Core of a drive wheel for a 38 t floor cart, 80 a year. A 20 mm polyurethane tread, 450 mm outside and 300 wide, is moulded onto it. The mould centres on the bore and must seal on both sides of the rim.

Measured from the wheel's middle plane, in mm:
- the axle seat is 100 in diameter with 0.08 interference, and the hub is clamped between faces at ±90;
- the key is 28 × 16 × 160, sunk 10 into the axle;
- bearing housings 200 in diameter reach in to ±140, and bracket plates stand at ±165.

Load: 135 kN on the wheel in a hard stop, 14 rpm, and up to 7900 N m for 20 s. The tread bonds to a blasted surface.

Rim, disc and hub in one piece at 80 a year point to a sand casting, and the load and keyway to steel. The parting lies in the middle plane, with 1.5° of draft both ways. The rim's outside stays as cast, since the tread covers the taper and grips the rough skin.

The 30 mm disc meets a 170 mm hub, where 135 kN spreads over 170 × 30 mm, or 26 MPa. The rim is 28 mm thick at the disc and hollow at both sides, so the bearing housings fit inside it.

At 7900 N m the key pushes with 158 kN on 6 × 132 mm of hub, 200 MPa if the press fit gave nothing. The hub keeps 28 mm of wall over the keyway.

A 10 mm wide step is milled round each rim face, true to the bore, for the mould to seal on. Six 25 mm holes pierce the disc.

The model, in CadQuery:

```python
"""Wheel core. A step is milled round both faces of its rim, on which the tread's mould seals."""

import math
import cadquery as cq

FACING = 3  # what is milled off a seat
WHEEL_D, WHEEL_W, TREAD, DRAFT = 450, 300, 20, 1.5
WHEEL_WALLS = (28, 30, 12)  # rim, disc, and the fillet between them
RIM_STEP = 10
HUB_D, HUB_L, WHEEL_SEAT = 170, 180, 100
DISC_HOLE, DISC_HOLES = 25, 6
WHEEL_KEY = (28, 16, 160, 10)
KEY_TOP_PLAY = 0.4
SIDES = (1, -1)  # the two faces of the rim

LEAN = math.tan(math.radians(DRAFT))


def wheel_blank(d, width, hub_d, hub_l, walls, stock=0):
    """Hub, disc and rim, with draft from the middle plane and FACING on the rim's faces; stock is what a casting has more on the hub's faces, and is 0 for the finished hub."""
    r, z, face, rim, disc = d / 2 - TREAD, width / 2 + FACING, hub_l / 2, walls[0], walls[1] / 2
    half = [
        (r - z * LEAN, z),
        (r - rim + (z - disc) * LEAN, z),
        (r - rim, disc),
        (hub_d / 2 + (face - disc) * LEAN, disc),
        (hub_d / 2 - stock * LEAN, face + stock),
        (0, face + stock),
    ]
    outline = [(r, 0), *half, *[(a, -b) for a, b in reversed(half)], (r, 0)]
    disc_corners = cq.selectors.BoxSelector((1, -disc - 0.01, -1), (r - rim + 0.01, disc + 0.01, 1))
    section = cq.Sketch().polygon(outline).vertices(disc_corners).fillet(walls[2]).reset()
    return cq.Workplane("XZ").placeSketch(section).revolve(360, (0, 0, 0), (0, 1, 0))


STEP_R = WHEEL_D / 2 - TREAD - round(WHEEL_W / 2 * LEAN) - RIM_STEP


def hub_keyway(key, seat):
    """How far the keyway of a hub reaches from the axis."""
    return seat / 2 + key[1] - key[3] + KEY_TOP_PLAY


r, z, side = WHEEL_SEAT / 2, HUB_L / 2, WHEEL_W / 2
piece = wheel_blank(WHEEL_D, WHEEL_W, HUB_D, HUB_L, WHEEL_WALLS)
for s in SIDES:
    piece = piece.cut(
        cq.Workplane("XY").workplane(offset=s * side).circle(WHEEL_D / 2).circle(STEP_R).extrude(s * FACING)
    )

disc_holes = (
    cq.Workplane("XY")
    .polarArray(((WHEEL_D / 2 - TREAD - WHEEL_WALLS[0]) + HUB_D / 2) / 2, 30, 360, DISC_HOLES)
    .circle(DISC_HOLE / 2)
    .extrude(WHEEL_WALLS[1], both=True)
)
bore = (
    cq.Workplane("XZ")
    .polyline([(0, -z), (r + 1, -z), (r, 1 - z), (r, z - 1), (r + 1, z), (0, z)])
    .close()
    .revolve(360, (0, 0, 0), (0, 1, 0))
)
keyway = cq.Workplane("XY").box(
    hub_keyway(WHEEL_KEY, WHEEL_SEAT), WHEEL_KEY[0], HUB_L, centered=(False, True, True)
)

result = piece.cut(disc_holes).cut(bore).cut(keyway)
```
